This part closes the drive end of a 400 W servo motor and bolts it to the machine. Datum: mounting face, shaft axis, z rearward, y up.

- Machine: 50 mm bore for a 3 mm spigot, 50 h7; four M5 on a 70 mm circle at 45°.
- Housing: face at z 8, bore 54.92, M3 threads at x ±27, y ±16, screwed from the front. Outline ±30 high, sides R200 reaching ±31.3, corners cut away from x 20.3, y 19, R5.5. O-ring cord 1 mm.
- Shaft seal: 29 outside, 5 wide, from z −3.
- Bearing: 35 outside, 11 wide, from z 3.5, bonded; behind it a 1.5 mm ring, bevelled 15°, groove 37.8.
- A shaft circlip, 22 across, enters from the front.
- The stator's coils and their insulators begin at z 18.6.

Loads: 325 N radial and 138 N axial at the bearing, 3.82 N m. IP65. 40,000 a year.

One piece carries spigot, seal and bearing, so the 325 N goes straight into the machine. At 40,000 a year it is die-cast in A380, with 0.4 mm stock on the faces to be turned. Spigot and seal seat are turned from the front; register and bearing seat from the rear.

The ears are 6.5 mm thick. The bearing seat is 35.02 mm, which leaves a film for the bond. Its ring groove has the same 15° flank as the ring, so the ring wedges the bearing against its shoulder. The opening between seal and bearing is 24 mm, and the circlip passes it.

The O-ring groove is 0.77 mm deep. With the register's play the cord is squeezed about 21%.

The M3 heads sit 3.8 mm deep in slots that open to the sides. Closed counterbores would leave under 0.5 mm of wall there. Six cored pockets round the bearing boss, with 1.8 mm ribs between them, avoid a thick lump of metal. The boss ends at z 17.6, 1 mm short of the stator's insulators.

The part in CadQuery (millimetres):

```python
"""Front flange."""

import math
import cadquery as cq

SHAFT_HEIGHT = 30
HALF_WIDTH, SIDE_R, EAR_R = 31.3, 200, 4  # the two sides are crowned
RELIEF_X, RELIEF_Y, RELIEF_R = 20.3, 19, 5.5  # corner reliefs that clear the mounting bolts
EAR_T = 6.5
HOUSING_Z = 8
BOLT_CIRCLE, BOLT_HOLE, SPIGOT_D, SPIGOT_H = 70, 5.5, 49.98, 3  # 60 mm servo flange for four M5 bolts, spigot 50 h7
SIDE_SCREWS = [(x, y) for x in (27, -27) for y in (16, -16)]  # flange screws
SCREW_SLOT_W, SCREW_SLOT_DEPTH = 6.4, 3.8
DRAFT, CORE_DRAFT, STOCK = 1.5, 3, 0.4  # die castings: outside, inside, machining stock
LEAD_IN = 0.5
CLEARANCE = {2.5: 2.9, 3: 3.4}
FRONT_BORE = 54.92
REGISTER_H = 3.5
REGISTER_PLAY = 0.03
GROOVE_W = 1.4
GROOVE_DEPTH = 0.77
GROOVE_AT = 0.9
SEAL_D = 29
SEAL_W = 5
FRONT_BEARING, FRONT_BEARING_Z = (15, 35, 11), 3.5  # 6202-2RS
FRONT_BOND = 0.02
CLIP_T = 1.5
CLIP_BEVEL = 15
CLIP_GROOVE_D = 37.8
CLIP_RELIEF = 0.3
FRONT_BOSS_Z = 17.6
FRONT_BEARING_END = FRONT_BEARING_Z + FRONT_BEARING[2]
MOUNTING_HOLES = [(x * BOLT_CIRCLE / 8**0.5, y * BOLT_CIRCLE / 8**0.5) for x in (1, -1) for y in (1, -1)]


def slope(degrees):
    return math.tan(math.radians(degrees))


def turned(points):
    """A round body from the (radius, z) corners of half its section."""
    return cq.Workplane("XZ").polyline(points).close().revolve(360, (0, 0, 0), (0, 1, 0))


def drafted(outline, z, height, degrees):
    """The outline drawn from the level z over height; it narrows by the draft angle, or widens if that is negative."""
    return cq.Workplane("XY", origin=(0, 0, z)).placeSketch(outline).extrude(height, taper=degrees)


def crowned_square():
    half_edge = HALF_WIDTH - SIDE_R + math.sqrt(SIDE_R**2 - SHAFT_HEIGHT**2)
    return (
        cq.Sketch()
        .segment((-half_edge, -SHAFT_HEIGHT), (half_edge, -SHAFT_HEIGHT))
        .arc((half_edge, -SHAFT_HEIGHT), (HALF_WIDTH, 0), (half_edge, SHAFT_HEIGHT))
        .segment((half_edge, SHAFT_HEIGHT), (-half_edge, SHAFT_HEIGHT))
        .arc((-half_edge, SHAFT_HEIGHT), (-HALF_WIDTH, 0), (-half_edge, -SHAFT_HEIGHT))
        .assemble()
        .reset()
    )


def body_outline():
    """The outline of the housing, and of the flange behind its ears: the crowned square less its four corner reliefs."""
    relief = cq.Sketch().rect(30, 30).vertices().fillet(RELIEF_R).reset()
    return (
        crowned_square()
        .rarray(2 * RELIEF_X + 30, 2 * RELIEF_Y + 30, 2, 2)
        .face(relief, mode="s")
        .reset()
        .vertices()
        .filter(lambda v: abs(v.Center().y) > SHAFT_HEIGHT - 0.1 or abs(v.Center().x) > 29)
        .fillet(0.8)
        .reset()
    )


def clip_flank(radius):
    """Depth of the bevel that the front bearing's retaining ring and its groove share."""
    return FRONT_BEARING_END + CLIP_T - (radius - FRONT_BEARING[1] / 2 + 0.2) * slope(CLIP_BEVEL)


def ribbed_pockets(inner, outer, mouth, floor, first_rib):
    """Six cored pockets in a ring, with ribs between them."""
    ring = (
        cq.Sketch()
        .circle(outer)
        .circle(inner, mode="s")
        .parray((inner + outer) / 2, first_rib, 360, 6)
        .rect(outer - inner + 2, 1.8, mode="s")
        .reset()
        .vertices()
        .fillet(1.6)
        .reset()
    )
    return drafted(ring, mouth, floor - mouth, CORE_DRAFT).faces("<Z").edges().fillet(0.9)


def register(bore, root, way):
    """Corners of the flange's register with its O-ring groove, from the joint face at root to its tip."""
    r, floor = (bore - REGISTER_PLAY) / 2, (bore - REGISTER_PLAY) / 2 - GROOVE_DEPTH
    steps = [(r, 0), (r, GROOVE_AT), (floor, GROOVE_AT), (floor, GROOVE_AT + GROOVE_W), (r, GROOVE_AT + GROOVE_W),
             (r, REGISTER_H - LEAD_IN), (r - LEAD_IN, REGISTER_H)]
    return [(radius, root + way * step) for radius, step in steps]


def flange_casting():
    plate = crowned_square().vertices().fillet(EAR_R).reset()
    casting = drafted(plate, EAR_T, -EAR_T - STOCK, DRAFT)
    casting = casting.union(drafted(body_outline(), EAR_T, HOUSING_Z + STOCK - EAR_T, DRAFT))
    # spigot, register and bearing boss
    nose, face, rim, top = -SPIGOT_H - STOCK, HOUSING_Z + STOCK, HOUSING_Z + REGISTER_H + STOCK, FRONT_BOSS_Z + STOCK
    casting = casting.union(turned([(0, nose), (25.3, nose), (25.5, -STOCK), (25.5, 2), (28, 2), (28, face), (27.8, rim), (20.6, rim),
                                    (20.3, top), (0, top)]))
    # cored bores and pockets
    casting = casting.cut(turned([(0, nose), (14.25, nose), (13.95, 1.6), (12, 1.6), (12.1, 3.9), (16.7, 3.9), (17.3, top), (0, top)]))
    casting = casting.cut(ribbed_pockets(20.7, 25.1, rim, 2.2, 0))
    # open counterbores for the screw heads
    slots = (
        cq.Workplane("XY", origin=(0, 0, SCREW_SLOT_DEPTH))
        .pushPoints([(x + math.copysign(4, x), y) for x, y in SIDE_SCREWS])
        .slot2D(8 + SCREW_SLOT_W, SCREW_SLOT_W)
        .extrude(-SCREW_SLOT_DEPTH - 1, taper=-CORE_DRAFT)
    )
    return casting.cut(slots)


seal, seat, groove = SEAL_D / 2, (FRONT_BEARING[1] + FRONT_BOND) / 2, CLIP_GROOVE_D / 2
flange = flange_casting()
# turned from the front: mounting face, spigot and seal seat
flange = flange.cut(turned([(45, 0), (SPIGOT_D / 2, 0), (SPIGOT_D / 2, LEAD_IN - SPIGOT_H), (SPIGOT_D / 2 - LEAD_IN, -SPIGOT_H),
                            (seal + 0.3, -SPIGOT_H), (seal, 0.3 - SPIGOT_H), (seal, SEAL_W - SPIGOT_H), (0, SEAL_W - SPIGOT_H),
                            (0, -5), (45, -5)]))
# turned from the rear: joint face, register, bearing seat and ring groove
tip = HOUSING_Z + REGISTER_H
flange = flange.cut(turned([(45, HOUSING_Z), *register(FRONT_BORE, HOUSING_Z, 1), (20.9, tip), (20.9, 20), (45, 20)]))
flange = flange.cut(turned([(22, FRONT_BOSS_Z), (seat + LEAD_IN, FRONT_BOSS_Z), (seat, FRONT_BOSS_Z - LEAD_IN), (seat, clip_flank(seat)),
                            (groove, clip_flank(groove)), (groove, FRONT_BEARING_END - CLIP_RELIEF), (seat, FRONT_BEARING_END - CLIP_RELIEF),
                            (seat, FRONT_BEARING_Z), (15, FRONT_BEARING_Z), (15, FRONT_BEARING_Z - 0.3), (0, FRONT_BEARING_Z - 0.3),
                            (0, 20), (22, 20)]))
flange = (
    flange.copyWorkplane(cq.Workplane("XY", origin=(0, 0, FRONT_BOSS_Z)))
    .pushPoints(MOUNTING_HOLES)
    .hole(BOLT_HOLE)
    .pushPoints(SIDE_SCREWS)
    .hole(CLEARANCE[3])
)

result = flange
```
